The thin back cover of a robot's torso has to be screwed to a steel frame that stands some way inside it, and this part bridges that space at the waist. The frame's upright flange is 4.76 mm thick and has two M4 threads right through it, 40 mm either side of the middle; from the flange, the cover's curved inner face lies about 21 mm out at the middle and 18 mm at the screws, and the cover has 9 mm holes in line with the threads. The screws, M4 × 10 with 7 mm heads, go in from outside, a guest may push on the cover with 50 N, and 100 robots are built a year.

A spacer with one flat side and one doubly curved side would need a special cutter path or mould. Printed in PA12 it takes the curve at no extra cost, and 100 a year suits that.

Two bosses of 13 mm stand on the flange and end on the cover's inner face, less 0.2 mm for glue. A strip 18 mm high, 104 mm long and 4 mm thick joins them. It spreads the glue over the cover and keeps the screws at their spacing.

Each boss has a 9 mm bore from outside, which continues the hole in the cover, and ends 4 mm above the flange. The screw head clamps only these 4 mm of nylon, so the cover is never squeezed, and 6 mm of the M4 × 10 screw are left: they fill the flange's 4.76 mm of thread and stand out 1.2 mm behind it. A push of 50 N runs straight down the bosses.

The part in CadQuery (millimetres):

```python
"""Waist bar back, where it sits in the robot: x from the middle, y backward, z up from the floor.
The flange's outer face is at y = 130, the screws at z = 732."""

import math
import cadquery as cq

WALL = 3
GLUE = 0.2
CLEAR = {3: 3.4, 4: 4.5, 5: 5.5, 6: 6.6}  # clearance holes by screw size
DRAFT = 1.5
SEAM_Y = 48  # front and back shells meet here
BODY = [(170, 244, -251, 252, 2.55, 2.1), (230, 232, -235, 240, 2.55, 2.1), (290, 219, -219, 228, 2.55, 2.1),
        (390, 197, -194, 209, 2.55, 2.1), (490, 178, -167, 191, 2.6, 2.1), (580, 163, -142, 175, 2.7, 2.1),
        (675, 149, -115, 161, 2.8, 2.2), (765, 137, -92, 150, 2.85, 2.3), (845, 126, -75, 143, 2.9, 2.4),
        (910, 120, -63, 139, 2.9, 2.5), (965, 119, -54, 138, 2.95, 2.6), (1010, 123, -47, 138, 3.05, 2.8),
        (1045, 129, -41, 139, 3.15, 3), (1075, 135, -36, 140, 3.2, 3.2), (1105, 141, -30, 140, 3.2, 3.2),
        (1135, 148, -22, 140, 3.1, 3), (1160, 151, -14, 139, 3.05, 2.7), (1180, 150, -5, 136, 3, 2.4),
        (1194, 144, 3, 130, 2.9, 2.2), (1203, 135, 11, 122, 2.7, 2.1), (1208, 120, 17, 114, 2.5, 2.1),
        (1211, 98, 22, 105, 2.4, 2.1), (1214, 72, 27, 95, 2.3, 2.1), (1216, 48, 32, 85, 2.2, 2.1)]
BAR_H, BAR_T, BOSS_D, HEAD_HOLE, SEAT, FLANGE_EDGE = 18, 4, 13, 9, 4, 12


def smooth(rows, parts):
    """The rows, with more between them, on smooth curves through the given ones."""
    steps = [math.hypot(b[0] - a[0], max(abs(v - u) for u, v in zip(a[1:5], b[1:5]))) for a, b in zip(rows, rows[1:])]
    rates = [[(v - u) / h for u, v in zip(a, b)] for a, b, h in zip(rows, rows[1:], steps)]
    inner = [[(p * k + q * h) / (h + k) for p, q in zip(a, b)] for a, b, h, k in zip(rates, rates[1:], steps, steps[1:])]
    slopes = [rates[0], *inner, rates[-1]]
    return [tuple((1 + 2 * t) * (1 - t) ** 2 * a + t * (1 - t) ** 2 * h * p + t * t * (3 - 2 * t) * b + t * t * (t - 1) * h * q
                  for a, b, p, q in zip(rows[k], rows[k + 1], slopes[k], slopes[k + 1]))
            for k, h in enumerate(steps) for t in (i / parts for i in range(parts))] + [tuple(rows[-1])]


def arch(row, count=24, past=16):
    """Points round the back of a body section. It has draft, and runs on past the seam."""
    z, half, _, back, _, n = row
    depth = back - SEAM_Y
    start, points = -math.atan(past / depth), []
    for k in range(count + 1):
        turn = start + (math.pi - 2 * start) * k / count
        c, s = math.cos(turn), math.sin(turn)
        r = (abs(c) ** n + max(s, 0) ** n) ** (1 / n)
        rise = depth * s / r
        points.append(cq.Vector((half - rise * math.tan(math.radians(DRAFT))) * c / r, SEAM_Y + rise, z))
    return points


def lofted(grid, grow):
    """The solid through a grid of points, grown (or shrunk) square to its surface."""
    wires, last, count = [], len(grid) - 1, len(grid[0])
    for i, row in enumerate(grid):
        below, above, points = grid[max(i - 1, 0)], grid[min(i + 1, last)], []
        for j, p in enumerate(row):
            a, b = max(j - 1, 0), min(j + 1, count - 1)
            up = sum((d.normalized() for d in (p - below[j], above[j] - p) if d.Length), cq.Vector())
            points.append(p + (row[b] - row[a]).cross(up).normalized() * grow)
        if i in (0, last):
            level = sum(q.z for q in points) / count
            points = [cq.Vector(p.x, p.y, level) for p in points]
        curve = cq.Edge.makeSpline(points, parameters=list(range(count)))
        wires.append(cq.Wire.assembleEdges([curve, cq.Edge.makeLine(points[-1], points[0])]))
    return cq.Solid.makeLoft(wires)


def body(grow=0):
    return lofted([arch(row) for row in smooth(BODY, 2)], grow)


z, x, y = 732, 40, 130
bar_screws = [(0, x), (0, -x)]

strip = (
    cq.Workplane("XY", origin=(0, SEAM_Y + 20, z))
    .box(2 * (x + FLANGE_EDGE), 400 - SEAM_Y - 20, BAR_H, centered=(True, False, True))
    .cut(cq.Workplane(obj=body(-WALL - GLUE - BAR_T)))
)

result = (
    cq.Workplane("ZX", origin=(0, y, z))
    .pushPoints(bar_screws)
    .circle(BOSS_D / 2)
    .extrude(60)
    .union(strip)
    .intersect(cq.Workplane(obj=body(-WALL - GLUE)))
    .copyWorkplane(cq.Workplane("ZX", origin=(0, y + 60, z)))
    .pushPoints(bar_screws)
    .cboreHole(CLEAR[4], HEAD_HOLE, 60 - SEAT, 60)
)
```
